The home sensor of a syringe pump sits on one of its guide rods, at a height that is set once at assembly. We need the piece that holds it there.

- Rod: 8 mm, upright.
- Sensor board: two 3.2 mm holes at the height of the light beam, 10 mm to either side of the rod's plane.
- Light barrier on the board's back: 13.4 mm wide, 6 high, standing out 10.8 mm toward the rod. Its slot ends 3 mm from the board.
- A blade on the carriage rises through that slot. It reaches from 10 to 18 mm in front of the rod's axis.
- The carriage's bushing, on the same rod, comes up to 7.4 mm below the beam.

The only load is the tug of a thin lead. We need 40 a year.

The blade's front edge fixes the board's place. With the board's back 22 mm in front of the rod, the slot's floor is at 19 mm, 1 mm clear of the blade.

Two arms reach forward to the board, 14.6 mm apart, so the 13.4 mm barrier fits between them. The gap is open above and below for the blade, and goes back to 9 mm from the rod, 1 mm behind the blade's rear edge. Each arm has a 2.4 mm pilot hole for a tapping screw.

Below the beam the clip ends at 5 mm, which leaves 2.4 mm over the bushing at its highest. Above it the clip reaches 12 mm, for a grip 17 mm long that keeps the board from tilting.

The ring is slit at the rear and closed by one M3 screw with a sunk nut, so the height can be set anywhere. It is printed in PETG with the bore upright, and the ring flexes within its layers.

The model, in build123d:

```python
"""End stop clip. Origin on the rod, at the height of the light beam."""

from build123d import *

UP = (0, 0, 1)
RIGHT = (1, 0, 0)
LEFT = (-1, 0, 0)
REAR = (0, 1, 0)
SIDES = (-1, 1)
LEAD_IN = 0.5
PUSH_FIT = 0.2
M3_CLEAR = 3.4
PILOT = 2.4
NUT_FLATS = 5.5
NUT_SLOT = NUT_FLATS + 0.3
SLIT = 1.2
ROD_D = 8
CLAMP_D = 14
CLAMP_EARS = 9
CLAMP_REACH = 13.5
CLAMP_SCREW = 9
NUT_SUNK = 1.2
CLIP_W, CLIP_UNDER, CLIP_OVER, CLIP_FRONT, CLIP_GAP, CLIP_BACK = 29, 5, 12, 22, 14.6, 9
STOP_SCREW = 10


def at(x, y, z, way=UP, across=None):
    """A place whose z axis points along way."""
    return Plane((x, y, z), x_dir=across or (UP if way in (LEFT, RIGHT) else RIGHT), z_dir=way).location


def block(x0, x1, y0, y1, z0, z1, mode=Mode.ADD):
    with Locations(((x0 + x1) / 2, (y0 + y1) / 2, (z0 + z1) / 2)):
        Box(abs(x1 - x0), abs(y1 - y0), abs(z1 - z0), mode=mode)


def pocket(*sizes):
    block(*sizes, mode=Mode.SUBTRACT)


def post(place, d, length, mode=Mode.ADD):
    with Locations(place):
        Cylinder(d / 2, length, align=(Align.CENTER, Align.CENTER, Align.MIN), mode=mode)


def taper(place, d0, d1, length, mode=Mode.ADD):
    with Locations(place):
        Cone(d0 / 2, d1 / 2, length, align=(Align.CENTER, Align.CENTER, Align.MIN), mode=mode)


def hole(place, d, depth, lead=0, far_lead=0):
    """A hole along the place's z axis, with lead-in chamfers."""
    post(place, d, depth, Mode.SUBTRACT)
    if lead:
        taper(place, d + 2 * lead, d, lead, Mode.SUBTRACT)
    if far_lead:
        taper(place * Pos(0, 0, depth - far_lead), d, d + 2 * far_lead, far_lead, Mode.SUBTRACT)


def outline(points, plane=Plane.XY, radius=0):
    with BuildSketch(plane) as sketch:
        Polygon(*points, align=None)
        if radius:
            fillet(sketch.vertices(), radius)
    return sketch.sketch


def mirrored(points):
    """The right half of an outline, closed by its mirror image."""
    return [*points, *[(-x, y) for x, y in reversed(points)]]


def hexagon(flats, plane):
    with BuildSketch(plane) as sketch:
        RegularPolygon(flats / 2, 6, major_radius=False)
    return sketch.sketch


CLIP_NUT = at(NUT_SUNK - CLAMP_EARS / 2, CLAMP_SCREW, CLIP_OVER - CLIP_UNDER, LEFT)

w, high = CLIP_W / 2, CLIP_UNDER + CLIP_OVER
half = [(CLAMP_EARS / 2, CLAMP_REACH), (CLAMP_EARS / 2, 5.4), (CLAMP_D / 2, 2.5), (CLAMP_D / 2, -3), (w, -6), (w, -CLIP_FRONT), (CLIP_GAP / 2, -CLIP_FRONT), (CLIP_GAP / 2, -CLIP_BACK)]
with BuildPart() as part:
    extrude(outline(mirrored(half), Plane.XY.offset(-CLIP_UNDER)), high, dir=UP)
    hole(at(0, 0, -CLIP_UNDER), ROD_D + PUSH_FIT / 2, high, LEAD_IN, LEAD_IN)
    pocket(-SLIT / 2, SLIT / 2, 0, CLAMP_REACH, -CLIP_UNDER, CLIP_OVER)
    hole(at(-CLAMP_EARS / 2, CLAMP_SCREW, CLIP_OVER - CLIP_UNDER, RIGHT), M3_CLEAR, CLAMP_EARS)
    extrude(hexagon(NUT_SLOT, Plane(CLIP_NUT)), NUT_SUNK, mode=Mode.SUBTRACT)
    for s in SIDES:
        hole(at(s * STOP_SCREW, -CLIP_FRONT, 0, REAR), PILOT, 10)

result = part.part
```
